A damping plate's pipe is bolted to a stem under a buoy just before launch. This part is the stem's half of that joint.

- Datum: the joint face, on the axis.
- Above: a steel tube, 48.3 mm outside and 40.9 mm bore, permanently joined to this part.
- Below: a steel flange, 165 mm across, with four M12 bolts on a 125 mm circle. Its middle is open to a 40.9 mm bore.
- An M20 bolt passes up through the centre into the tube. It alone holds the stem up to the buoy, where the tube's top end only bears. The bolt's head and 37 mm washer sit in the opening below.
- Load: 800 N along the axis, reversing with every wave.
- Sea water throughout the season; the M12 joint is opened at each launch and recovery.
- One a year.

The load comes in at the four bolts. An upward push leaves through the tube, so the plate bends between them. The bolts are 62.5 mm from the axis and the tube's outside is at 24.15, an arm of 38.35 mm. Spread round the tube, 800 N gives 6 × 800 × 38.35 / (151.7 × 9.53²) = 13 MPa in a 9.53 mm plate. A downward pull hangs on the M20 bolt instead. Its washer ends 18.5 mm from the axis, an arm of 44 mm. Spread round the washer, with no help counted from the bolt's tightness, 800 N gives 6 × 800 × 44 / (116.2 × 9.53²) = 20 MPa. That is low for mild steel, and leaves something for rust and rough launches.

The outline copies the mating flange: 165 mm across, with four 13.5 mm holes. The centre hole is only 22 mm, so that the M20 bolt's washer has a seat close to the tube's wall.

It is laser-cut with all its holes, welded to the tube, then painted. Mild steel is chosen because it welds to the tube without special filler.

The model, in CadQuery:

```python
"""Stem plate."""

import cadquery as cq

PLATE_T = 9.53
STEM_D = 165
STEM_PCD = 125
PIPE_BOLTS = 4
CLEAR = {4: 4.5, 5: 5.5, 6: 6.6, 8: 9, 10: 11, 12: 13.5, 16: 17.5, 20: 22}

outside = STEM_D
bore = CLEAR[20]
thickness = PLATE_T
hole = CLEAR[12]

result = (
    cq.Workplane("XY")
    .circle(outside / 2)
    .circle(bore / 2)
    .polarArray(STEM_PCD / 2, 180 / PIPE_BOLTS, 360, PIPE_BOLTS)
    .circle(hole / 2)
    .extrude(thickness)
)
```
